- Closes a servo motor's housing and carries rear bearing, brake and encoder
- Datum: joint face on the housing, + rearward; X across, Y up
- Housing: 39.8 square, bore 36.5, free to -4.5; M2.5 threads at ±(13.5, -15.9), 2 mm dowel at (17.2, -16.6)
- Bearing 15 x 5 from -5.0, floating on a wave washer that needs a gap of 0.8; 22 N radial; the shaft, 5.8 across, runs on through the plate
- Brake: back face at -4.5, recess 18 across and 1.1 deep, M2.5 threads at (0, ±11.5), 2 mm dowel at (8.1, 8.1); slips at 0.54 N·m
- Cap: joint at +3.5, bore 34.2 x 3.6 deep, M2.5 screws at ±(16.5, -11.8); pockets 5 across and 17 deep at ±(13.5, -15.9) clear the heads of the plate's screws
- Encoder: cup 29.4 across on the rear face, centring spigot 14.2, M2 screws at (±10, 0)
- 3 mm hex key passes at 45° and 225°, 46 circle
- Both joints IP65; up to 98 °C
- 50,000 needed yearly

Five neighbours meet here, so I want their seats turned on one axis. The blank is an A380 die casting, turned on both sides, drilled and painted.

Each spigot is 0.04 mm smaller than its bore and has a groove that leaves a 1 mm O-ring 0.8 mm of room, a 20% squeeze. The bearing's seat runs forward into a short pilot, 17.96 mm across and 0.9 high, which centres the brake. A dowel clocks the brake and backs up the grip of its two screws; at slip it would see at most 0.54 N·m / 11.5 mm = 47 N.

The front is cored round the bearing's boss, down to a web of 2.5 mm. The brake screws' heads sink 2.8 mm, deeper than the web, so a rib 6.8 mm wide stands under them. Small pads give the encoder's screws enough thread.

The model, in CadQuery:

```python
"""Rear plate. Z points rearward and Y up. A station is a distance behind the motor's flange face; the joint face on the housing is at 86.5."""

import cadquery as cq
from math import cos, radians, sin, tan

CORNER_R = 2.5
LEAD_IN = 0.3
BODY, HOUSING_END = 39.8, 86.5
RELIEF = (7.7, 7, 3.8, 0.6)
PLATE_BORE = 36.5
PLATE_SCREW, DOWEL_AT = (13.5, -15.9), (17.2, -16.6)  # in the solid corners
DOWEL_D = 2
PLATE_END, SPIGOT_AT, SPIGOT_END = 90, 82, 93.2
SPIGOT_PLAY = 0.04
GROOVE_W = 1.3
GROOVE_DEEP = 0.8
FRONT_GROOVE_AT, REAR_GROOVE_AT = 84, 90.9
REAR_BEARING = (6, 15, 5, 8.9)
REAR_AT = 81.5
WAVE_GAP = 0.8
REAR_BOSS_D, SPIGOT_BORE, WEB_AT, TAIL_HOLE = 19, 31.6, 87.5, 9
BRAKE_MOUNT, RIB_W, HEAD_SINK = (0, 11.5), 6.8, (4.8, 2.8)  # two screws draw the brake against a rib
BRAKE_PILOT, BRAKE_DOWEL, DOWEL_BOSS = (18, 0.9), (8.1, 8.1), 4.4  # a pilot centres the brake and a dowel clocks it
RECESS_D, REGISTER_D, REGISTER_DEEP = 30, 14.4, 1  # encoder seat
CAP_FRONT = 39.6
CAP_RELIEF = (6.7, 6, 3.2, 0.9)
CAP_SCREW = (16.5, -11.8)
CAP_BORE = 34.2
ENCODER_PCD = 20
REAR_END = REAR_AT + REAR_BEARING[2]
PILOT_AT = SPIGOT_AT - BRAKE_PILOT[1]


def polar(r, angle):
    return (r * cos(radians(angle)), r * sin(radians(angle)))


def spun(point, angle):
    c, s = polar(1, angle)
    return (point[0] * c - point[1] * s, point[0] * s + point[1] * c, *point[2:])


def diagonal(point):
    return [point, spun(point, 180)]


def shape(corners, plane):
    """A polygon of (x, y) or (x, y, corner radius)."""
    sketch = plane
    for k, corner in enumerate(corners):
        at = cq.Vector(*corner[:2])
        back, on = ((cq.Vector(*corners[n % len(corners)][:2]) - at).normalized() for n in (k - 1, k + 1))
        r, half = (corner[2] if len(corner) > 2 else 0), back.getAngle(on) / 2
        start = at + back * (r / tan(half)) if r else at
        sketch = sketch.lineTo(start.x, start.y) if k else sketch.moveTo(start.x, start.y)
        if r:
            middle = at + (back + on).normalized() * (r / sin(half) - r)
            end = at + on * (r / tan(half))
            sketch = sketch.threePointArc((middle.x, middle.y), (end.x, end.y))
    return sketch.close()


def level(z):
    return cq.Workplane("XY", origin=(0, 0, z))


def section(points):
    """Half the section of a round piece, from (diameter, z) or (diameter, z, corner radius)."""
    return shape([(d / 2, *rest) for d, *rest in points], cq.Workplane("XZ"))


def relief_corners(side, relief):
    mouth, root, root_r, edge_r = relief
    h = side / 2
    return [(h, h - mouth, edge_r), (h - root, h - root, root_r), (h - mouth, h, edge_r)]


def body_outline(side, relief, z):
    """The square section, with reliefs for the mounting screws on one diagonal."""
    half = [(side / 2, -side / 2, CORNER_R), *relief_corners(side, relief)]
    return shape(half + [spun(p, 180) for p in half], level(z))


def spigot(bore, root, end, groove_at):
    """Outline of an O-ring spigot from its root to its end, as (diameter, station)."""
    d, way = bore - SPIGOT_PLAY, 1 if end > root else -1
    near, far = (groove_at, groove_at + GROOVE_W)[::way]
    floor = bore - 2 * GROOVE_DEEP
    return [(d, root), (d, near), (floor, near), (floor, far), (d, far), (d, end - way * LEAD_IN), (d - 2 * LEAD_IN, end)]


def plate_band():
    """The visible band, which blends the housing's reliefs into the cap's."""
    front = body_outline(BODY, RELIEF, HOUSING_END).val()
    rear = body_outline(CAP_FRONT, CAP_RELIEF, PLATE_END).val()
    return cq.Workplane(obj=cq.Solid.makeLoft([front, rear], True))


def plate_pocket():
    """The cored ring round the rear bearing's boss, with two pads for the encoder's screws, a rib for the brake's and a boss for its dowel."""
    pocket = section([(REAR_BOSS_D - 0.2, REAR_AT - 1), (REAR_BOSS_D + 0.7, WEB_AT, 1), (SPIGOT_BORE - 0.7, WEB_AT, 1), (SPIGOT_BORE + 0.2, REAR_AT - 1)]).revolve()
    for x, y in diagonal((ENCODER_PCD / 2 + 0.8, 0)):
        pocket = pocket.cut(cq.Solid.makeCone(2.6, 2.9, 4, cq.Vector(x, y, WEB_AT - 3)))
    boss = cq.Solid.makeCone(DOWEL_BOSS / 2, DOWEL_BOSS / 2 + 0.3, WEB_AT - REAR_AT + 1, cq.Vector(*BRAKE_DOWEL, REAR_AT - 1))
    rib = level(WEB_AT).rect(RIB_W, BODY).extrude(REAR_AT - 1 - WEB_AT, taper=2)
    return pocket.cut(boss).cut(rib)


def brake_pilot():
    """Outline of the pilot from its end to its root."""
    d = BRAKE_PILOT[0] - SPIGOT_PLAY
    return [(d - 2 * LEAD_IN, PILOT_AT), (d, PILOT_AT + LEAD_IN), (d, SPIGOT_AT)]


seat, floor = REAR_BEARING[1], REAR_END + WAVE_GAP
plate = (
    plate_band()
    .union(section([(0, SPIGOT_AT), *spigot(PLATE_BORE, HOUSING_END, SPIGOT_AT, FRONT_GROOVE_AT)[::-1], (0, HOUSING_END)]).revolve())
    .union(section([(RECESS_D, PLATE_END), *spigot(CAP_BORE, PLATE_END, SPIGOT_END, REAR_GROOVE_AT), (RECESS_D, SPIGOT_END)]).revolve())
    .cut(plate_pocket())
    .union(section([(0, PILOT_AT), *brake_pilot(), (0, SPIGOT_AT)]).revolve())
    .cut(section([(0, PILOT_AT), (seat + 2 * LEAD_IN, PILOT_AT), (seat, PILOT_AT + LEAD_IN), (seat, floor), (TAIL_HOLE, floor),
                  (TAIL_HOLE, PLATE_END - REGISTER_DEEP), (REGISTER_D, PLATE_END - REGISTER_DEEP), (REGISTER_D, PLATE_END), (0, PLATE_END)]).revolve())
)

depth = PLATE_END - SPIGOT_AT
result = (
    plate.copyWorkplane(level(PLATE_END))
    .pushPoints(diagonal(PLATE_SCREW)).hole(2.7, depth)
    .pushPoints(diagonal(BRAKE_MOUNT)).cboreHole(2.7, *HEAD_SINK, depth)
    .pushPoints(diagonal(CAP_SCREW)).hole(2.5, depth)
    .pushPoints([DOWEL_AT]).hole(2.1, depth)
    .pushPoints([BRAKE_DOWEL]).hole(DOWEL_D, depth)
    .pushPoints(diagonal((ENCODER_PCD / 2, 0))).hole(2, depth)
)
```
